- Turns the rotor shaft of a toy quadcopter; four per aircraft, 400,000 a year.
- Datum: rotor axis, at the top face of the shaft's upper bush.
- Shaft: 2.5 mm, knurled, with a 3.6 mm collar whose underside is 4.3 mm up. The gear sets the distance from bush to collar.
- Pinion: PA6, 10 teeth, module 0.3, 20 degrees, profile shift +0.35, on an axis 10.95 mm away, from 0 to 4.3 mm up. Ratio 6.3 to 1.
- Below: the bush's holder, 0.4 mm under the datum.
- Around: a screw boss starts 10.05 mm from the axis. Another comes down to 4.0 mm above the datum, from 5.5 mm outward.
- Torque 5.4 mN m at 5,500 rpm, and 8.8 mN m while the rotor is blocked. Every gram counts.

A 6.3 ratio on a ten-tooth pinion asks for 63 teeth. A profile shift of -0.35 matches the pinion's and keeps the outside to 19.3 mm, so the gear passes the nearer boss by about 0.4 mm.

Acetal slides well on PA6 and moulds to size. With the rotor blocked the tooth force is 8.8 / 9.45 = 0.93 N, so a 2.2 mm face is ample, and the flanks give up 0.06 mm for backlash.

To save weight the rim is only 0.8 mm thick under the teeth and hangs on six spokes, 1.5 mm wide and 1.1 mm thick.

The hub does the locating. It is 4.3 mm long, so it fills the space from bush to collar, and its 2.46 mm bore grips the knurl. Its foot holds the teeth 0.6 mm above the bush, which leaves 1 mm over the holder. A lead-in at the top of the bore starts the shaft straight.

The part in FreeCAD (millimetres):

```python
"""Main gear."""

import math
import FreeCAD as App
import Part
from FreeCAD import Vector

DRAFT = 0.75
LEAD_IN = 0.3
MODULE = 0.3
GEAR_TEETH = 63
SHIFT = 0.35
GEAR_BACKLASH = 0.06
GEAR_HUB = 5
GEAR_HUB_L = 4.3
GEAR_RIM = 16.4
GEAR_FACE = 2.2
GEAR_LIFT = 0.6
GEAR_WEB = 1.1
SHAFT_D = 2.5
KNURL_GRIP = 0.04


def pin(d, z0, z1, draft=DRAFT):
    """A round boss or hole, d across at z0, that narrows toward z1 by the draft (and widens if that is negative)."""
    r0, r1 = d / 2, d / 2 - abs(z1 - z0) * math.tan(math.radians(draft))
    base, direction = Vector(0, 0, z0), Vector(0, 0, z1 - z0)
    if draft:
        return Part.makeCone(r0, r1, abs(z1 - z0), base, direction)
    return Part.makeCylinder(r0, abs(z1 - z0), base, direction)


def teeth(count, shift, backlash):
    """Involute outline, 20 degrees, with a tooth on +x."""
    pressure = math.radians(20)
    pitch = MODULE * count / 2
    base, tip, root = pitch * math.cos(pressure), pitch + MODULE * (1 + shift), pitch - MODULE * (1.25 - shift)
    start = max(base, root)

    def involute(a):
        return math.tan(a) - a

    def half(r):
        thickness = MODULE * (math.pi / 2 + 2 * shift * math.tan(pressure)) - backlash
        return thickness / (2 * pitch) + involute(pressure) - involute(math.acos(min(base / r, 1)))

    def at(r, side, k):
        a = 2 * math.pi * k / count + side * half(r)
        return Vector(r * math.cos(a), r * math.sin(a), 0)

    edges = []
    for k in range(count):
        if start > root:
            edges.append(Part.makeLine(at(root, -1, k), at(start, -1, k)))
        edges.append(Part.Arc(at(start, -1, k), at((start + tip) / 2, -1, k), at(tip, -1, k)).toShape())
        edges.append(Part.makeLine(at(tip, -1, k), at(tip, 1, k)))
        edges.append(Part.Arc(at(tip, 1, k), at((start + tip) / 2, 1, k), at(start, 1, k)).toShape())
        if start > root:
            edges.append(Part.makeLine(at(start, 1, k), at(root, 1, k)))
        edges.append(Part.makeLine(at(root, 1, k), at(root, -1, (k + 1) % count)))
    return Part.Face(Part.Wire(edges))


outline = teeth(GEAR_TEETH, -SHIFT, GEAR_BACKLASH)
outline.Placement = App.Placement(
    Vector(0, 0, GEAR_LIFT), App.Rotation(Vector(0, 0, 1), 180 + 180 / GEAR_TEETH)
)  # a gap faces the pinion
gear = outline.extrude(Vector(0, 0, GEAR_FACE))
gear = gear.cut(pin(GEAR_RIM, GEAR_LIFT, GEAR_LIFT + GEAR_FACE, 0))

spoke = Part.makeBox(GEAR_RIM / 2 + 0.3, 1.5, GEAR_WEB, Vector(0, -1.5 / 2, GEAR_LIFT))
spokes = [spoke.rotated(Vector(0, 0, 0), Vector(0, 0, 1), 60 * i) for i in range(6)]
gear = gear.multiFuse(spokes + [
    pin(GEAR_HUB, GEAR_LIFT, GEAR_HUB_L),
    pin(GEAR_HUB - 0.6, 0, GEAR_LIFT),
]).removeSplitter()

gear = gear.cut(pin(SHAFT_D - KNURL_GRIP, 0, GEAR_HUB_L, 0))
gear = gear.cut(pin(SHAFT_D + LEAD_IN, GEAR_HUB_L, GEAR_HUB_L - 0.5, 30))

result = gear.removeSplitter()
Part.show(result)
```
